Two of a mini quadcopter's four rotors turn anticlockwise seen from above; this is their propeller. The other two use the opposite hand, which looks much the same, so the user must be able to tell them apart.

- Lift: 10 g in a hover, 18 g at full throttle.
- Motor: free speed 50,000 rpm, stall torque 1.8 mN m, falling in a straight line between. Its steel shaft is 0.8 mm thick and stands 7.5 mm above the motor's front face.
- The motor's sleeve ends 1.05 mm above that face, with a 5.0 mm hole round the shaft.
- A guard strut passes 25.6 mm from the axis.
- Pressed on and pulled off by hand; no other fastening.
- It may strike furniture while turning.
- 200,000 a year.

At 27,500 rpm the motor still gives 1.8 x (1 - 27.5/50) = 0.81 mN m. I shape the blades to use about that for 18 g, an estimate to be tested on a thrust stand. Lift goes with speed squared, so 10 g takes about 20,400 rpm.

The diameter is 45 mm, which leaves about 3 mm to the strut. The blade angle falls from 34 degrees at the root to 11 at the tip, because the outer sections move faster. The blade is widest, 7.8 mm, at 15 mm radius, and 0.76 mm thick.

It is moulded in PP, which bends in a strike rather than snapping. The 0.75 mm bore grips the 0.8 mm shaft over about 4 mm and ends on its tip, which sets the height. The hub's foot then runs 0.75 mm above the motor, inside the sleeve's hole with 0.4 mm round it. One raised pip on each blade marks the hand.

The model, in build123d:

```python
"""Propeller A. z = 0 is the foot of the hub, 0.75 mm above the motor's front face; only SLEEVE_H, MOTOR_TOP and PROP_Z count from the seam between the motor's arm and the cover under it."""

import math
from build123d import *

ARM_WALL = 1.05
MARK_D, MARK_H, MARK_PITCH = 1.0, 0.2, 1.6
SLEEVE_H = 11.5
SHAFT_L = 7.5
MOTOR_TOP = SLEEVE_H - ARM_WALL
PROP_D, PROP_Z, HUB_D, HUB_FOOT_D, HUB_H, BLADE_Z = 45.0, 11.2, 4.7, 4.2, 7.5, 4.6
HUB_BORE, HUB_VENT, HUB_CORE_D, HUB_CORE_H = 0.75, 0.4, 2.2, 2.2  # the bore ends on the shaft's tip
BLADE_T, CAMBER = 0.76, 0.045  # the thinnest blade that fills
BLADE = ((1.0, 3.4, 34), (3.5, 4.4, 32), (6.0, 5.7, 27), (9.0, 6.9, 22), (12.0, 7.6, 18), (15.0, 7.8, 15), (18.0, 7.2, 13), (20.0, 6.0, 12), (21.4, 4.4, 11), (22.2, 2.6, 11), (PROP_D / 2, 1.2, 11))
BLADE_MARK_R = 6.4
ON_FLOOR = (Align.CENTER, Align.CENTER, Align.MIN)


def cos(degrees):
    return math.cos(math.radians(degrees))


def marks(hand):
    """Where the pips of this hand lie along their row."""
    return (0,) if hand > 0 else (-MARK_PITCH / 2, MARK_PITCH / 2)


def blade_section(radius, width, angle, hand):
    """A cambered section whose leading edge is the higher one; hand 1 lifts when it turns anticlockwise."""
    span = (width - BLADE_T) / cos(angle) / 2
    with BuildSketch(Plane.YZ.offset(radius)) as sketch:
        with Locations(Pos(0, BLADE_Z) * Rot(0, 0, hand * angle)):
            SlotArc(Edge.make_three_point_arc((-span, 0), (0, 2 * span * CAMBER), (span, 0)), BLADE_T)
    return sketch.sketch


hand = 1

with BuildPart() as blade:
    loft([blade_section(*row, hand) for row in BLADE])
    with Locations(*[(BLADE_MARK_R + x, 0, BLADE_Z + BLADE_T / 2) for x in marks(hand)]):
        Cone(MARK_D / 2, MARK_D / 2 - 0.1, BLADE_T / 2 + 2 * MARK_H, align=ON_FLOOR)
with BuildPart() as prop:
    with BuildSketch(Plane.XZ):
        with BuildLine():
            bore, shoulder, tip = HUB_BORE / 2, HUB_H - 1.2, MOTOR_TOP + SHAFT_L - PROP_Z
            Polyline((HUB_D / 2 - 1.4, HUB_H), (HUB_VENT / 2, HUB_H), (HUB_VENT / 2, tip), (bore, tip), (bore, HUB_CORE_H + 0.3), (bore + 0.3, HUB_CORE_H),
                     (HUB_CORE_D / 2, HUB_CORE_H), (HUB_CORE_D / 2 + 0.1, 0), (HUB_FOOT_D / 2, 0), (HUB_D / 2, BLADE_Z - 1.2), (HUB_D / 2, shoulder))
            RadiusArc((HUB_D / 2, shoulder), (HUB_D / 2 - 1.4, HUB_H), -1.4)
        make_face()
    revolve(axis=Axis.Z)
    with PolarLocations(0, 2):
        add(blade.part)
    Cylinder(HUB_CORE_D / 2, HUB_CORE_H, align=ON_FLOOR, mode=Mode.SUBTRACT)

result = prop.part
```
